The housing of a 24,000 rpm milling spindle holds a 4.4 kW stator, 100.12 across, and sheds its heat to air that a fan blows down from above; 200 a year are wanted. From the tool's seating face upward along the axis, the front bearing carrier has a 98 spigot from 122 to 128 over a 131 flange with eight M5 screws at radius 60, the stator lies from 150 to 290, and the rear bearing carrier has a 100 spigot from 320 to 332 with four M5 screws at radius 56. Behind, 68 from the axis, a plate takes six M8 screws at ±20 across and heights 132, 192 and 321, and two 8 dowels at 140 and 230; in front, at height 312, two sockets with 14 spigots sit at 0 and 30 across, each on four M2.5 screws at ±9.5 by ±10, and a sleeve takes the second one's wires through an air duct to the bore; a top cover takes four M5 rods at ±52 by ±52, and cutting pushes with about 750 N at 125 below the datum. A 4 hose with seal air for the front bearings runs down inside the housing, at -43 across and 57.5 in front of the axis.

Long ducts with thin fins can't be milled economically, but an extrusion has them for nothing. So the body is a sawn length of 6063-T6 profile, 136 square with cut corners and 234 long.

A ring 7 thick surrounds the stator. Outside it run eight ducts behind a 4 mm wall, each with two fins 1.6 thick. Solid webs 52 wide at the middle of each side, and a rib at each corner, part the ducts. The webs carry the M8 threads and dowels, and stiffen the body against the cutting force.

The bore is 100 from the top down to 150 and 98 below, so the stator stands on a step. Its 0.12 of shrink holds it and carries the heat across. Both bores are finish-bored from the top in one clamping, since they align the two bearing carriers; a hone would only follow the bores that it finds.

The foot is recessed by 24, and the front flange lies inside. Most of the fins are milled back there, so that the air gets out past the flange.

CAD program (FreeCAD, mm):

```python
"""Spindle body."""

import math

import FreeCAD as App
import Part
from FreeCAD import Vector


def polar(radius, angle):
    return radius * math.cos(math.radians(angle)), radius * math.sin(math.radians(angle))


def corners(u, v):
    return [(u, v), (-u, v), (-u, -v), (u, -v)]


UP = Vector(0, 0, 1)
TILT = {"+Z": 0, "-Z": 180, "+Y": -90, "-Y": 90}  # the turn about X that points Z out of a face
DOWEL_D, DOWEL_HOLE = 8, 13  # ISO 2338; the depth of a blind hole
BODY_HALF = 68
BODY_CUT = 22
BODY_FOOT = 98
BODY_TOP = 332
HEIGHT = BODY_TOP - BODY_FOOT
FLUTE_D, FLUTE_DEPTH, FLUTE_SPOTS = 24, 0.35, (-8, 0, 8)
DUCT_WALL, DUCT_RING, DUCT_WEB, DUCT_RIB = 4, 57, 52, 9  # eight air ducts lie between the wall and the ring round the stator (its radius), parted by a web at each side and a rib at each corner
FIN, FIN_OFFSETS, FIN_TIP, SHORT_FIN_TIP = 1.6, (8.5, 13.25), 73, 63  # two fins in each duct, beside the rib; those under the seal air's hose are short
DUCTS, HOSE_DUCT, DUCT_MOUTH = [(angle, side) for angle in range(45, 360, 90) for side in (-1, 1)], (225, 1), (69, 11.2, 13)  # the fins end short of the foot: along and across the rib, and d of the pocket that takes them away
STATOR_D, STATOR_FOOT = 100, 150
BODY_BORE = 98
NOSE_SPOTS = [polar(60, a + s * 10) for a in range(0, 360, 90) for s in (-1, 1)]
SHIELD_SPOTS = [polar(56, a) for a in (0, 90, 180, 255)]
LID_SPOTS = corners(52, 52)
MOUNT_SPOTS, MOUNT_DOWEL_SPOTS = [(x, z) for z in (132, 192, 321) for x in (-20, 20)], [(0, 140), (0, 230)]  # below and above the place where the robot's arm holds the plate, so that the body stiffens the plate
PLUG_XS = (0, 30)
PLUG_UP = 312
SOCKET_SPOTS = corners(9.5, 10)
SOCKET_SPIGOT_D = 14
NOSE_FLANGE_D, NOSE_SEAT = 131, BODY_FOOT + 24  # the flange lies sunk in the foot of the body
PITCH = {2.5: 0.45, 5: 0.8, 8: 1.25}


def tap_drill(d):
    return round(d - PITCH[d] + 0.01 * (d == 8), 1)


def holes(way, spots, d, depth, tapped=False, over=1):
    """Cutters for drilled or tapped holes; a tap's hole goes three pitches deeper than its thread."""
    section = [(d / 2, -depth), (d / 2, over)]
    bottom = -depth
    if tapped:
        bottom -= 3 * PITCH[d]
        core = tap_drill(d) / 2
        section = [(core, bottom), (core, -depth)] + section
    section = [(0, bottom)] + section + [(0, over), (0, bottom)]
    profile = Part.Face(Part.makePolygon([Vector(r, 0, z) for r, z in section]))
    tools = []
    for spot in spots:
        tool = profile.revolve(Vector(0, 0, 0), UP, 360)
        tool.Placement = App.Placement(Vector(*spot), App.Rotation(Vector(1, 0, 0), TILT[way]))
        tools.append(tool)
    return tools


def octagon(half, cut):
    return [point for u, v in corners(1, 1) for point in ((u * half, v * (half - cut)), (u * (half - cut), v * half))[:: int(u * v)]]


def round_uprights(solid, radius):
    return solid.makeFillet(radius, [e for e in solid.Edges if e.BoundBox.ZLength > 1])


def in_duct(duct, along, across):
    """A point at the foot of the body, along and across the rib beside a duct."""
    angle, side = duct
    return App.Rotation(UP, angle).multVec(Vector(along, side * across, 0)) + Vector(0, 0, BODY_FOOT)


def fluted_octagon():
    """The outside of the spindle's extrusion, with three flutes on each cut corner."""
    points = [Vector(x, y, BODY_FOOT) for x, y in octagon(BODY_HALF, BODY_CUT)]
    solid = Part.Face(Part.makePolygon(points + points[:1])).extrude(UP * HEIGHT)
    solid = round_uprights(solid, 2)
    out = (2 * BODY_HALF - BODY_CUT) / math.sqrt(2) + FLUTE_D / 2 - FLUTE_DEPTH
    flutes = [
        Part.makeCylinder(FLUTE_D / 2, HEIGHT, in_duct((angle, 1), out, v))
        for angle in range(45, 360, 90)
        for v in FLUTE_SPOTS
    ]
    return solid.cut(flutes)


def fin(duct, offset):
    root = DUCT_RING - 4
    tip = SHORT_FIN_TIP if duct == HOSE_DUCT else FIN_TIP
    a = in_duct(duct, root, offset - FIN / 2)
    b = in_duct(duct, tip - FIN / 2, offset - FIN / 2)
    c = in_duct(duct, tip, offset)
    d = in_duct(duct, tip - FIN / 2, offset + FIN / 2)
    e = in_duct(duct, root, offset + FIN / 2)
    wire = Part.Wire([
        Part.LineSegment(a, b).toShape(),
        Part.Arc(b, c, d).toShape(),
        Part.LineSegment(d, e).toShape(),
        Part.LineSegment(e, a).toShape(),
    ])
    return Part.Face(wire).extrude(UP * HEIGHT)


def air_duct(duct):
    """The space of one duct, without its fins."""
    diagonal = math.sqrt(2)
    wall = BODY_HALF - DUCT_WALL
    cut = BODY_CUT - 2
    rib, web = DUCT_RIB / 2, DUCT_WEB / 2
    ring_web = math.sqrt(DUCT_RING**2 - web**2)
    points = [in_duct(duct, along, across) for along, across in (
        (math.sqrt(DUCT_RING**2 - rib**2), rib),
        ((2 * wall - cut) / diagonal, rib),
        ((2 * wall - cut) / diagonal, cut / diagonal),
        ((wall + web) / diagonal, (wall - web) / diagonal),
        ((ring_web + web) / diagonal, (ring_web - web) / diagonal),
    )]
    edges = [Part.LineSegment(a, b).toShape() for a, b in zip(points, points[1:])]
    edges.append(Part.Arc(points[-1], in_duct(duct, *polar(DUCT_RING, 11)), points[0]).toShape())
    space = round_uprights(Part.Face(Part.Wire(edges)).extrude(UP * HEIGHT), 1)
    return space.cut([fin(duct, offset) for offset in FIN_OFFSETS])


body = fluted_octagon()
body = body.cut(Part.makeCylinder(BODY_BORE / 2, HEIGHT, Vector(0, 0, BODY_FOOT)))
for duct in DUCTS:
    body = body.cut(air_duct(duct))
body = body.cut(Part.makeCylinder(STATOR_D / 2, BODY_TOP - STATOR_FOOT, Vector(0, 0, STATOR_FOOT)))
body = body.removeSplitter()

recess_depth = NOSE_SEAT - BODY_FOOT
duct_mouths = [in_duct(duct, *DUCT_MOUTH[:2]) for duct in DUCTS if duct != HOSE_DUCT]
tools = holes("-Z", [(0, 0, BODY_FOOT)], NOSE_FLANGE_D + 0.2, recess_depth, over=0.01)
tools += holes("-Z", duct_mouths, DUCT_MOUTH[2], recess_depth, over=0.01)
tools += holes("-Z", [(x, y, NOSE_SEAT) for x, y in NOSE_SPOTS], 5, 13, True)
tools += holes("+Z", [(x, y, BODY_TOP) for x, y in SHIELD_SPOTS + LID_SPOTS], 5, 18, True)
tools += holes("+Y", [(x, BODY_HALF, z) for x, z in MOUNT_SPOTS], 8, 13, True)
tools += holes("+Y", [(x, BODY_HALF, z) for x, z in MOUNT_DOWEL_SPOTS], DOWEL_D, DOWEL_HOLE)
for plug_x in PLUG_XS:
    tools += holes("-Y", [(plug_x + x, -BODY_HALF, PLUG_UP + z) for x, z in SOCKET_SPOTS], 2.5, 6, True)
tools += holes("-Y", [(x, -BODY_HALF, PLUG_UP) for x in PLUG_XS], SOCKET_SPIGOT_D, 36)

result = body.cut(tools)
Part.show(result)
```
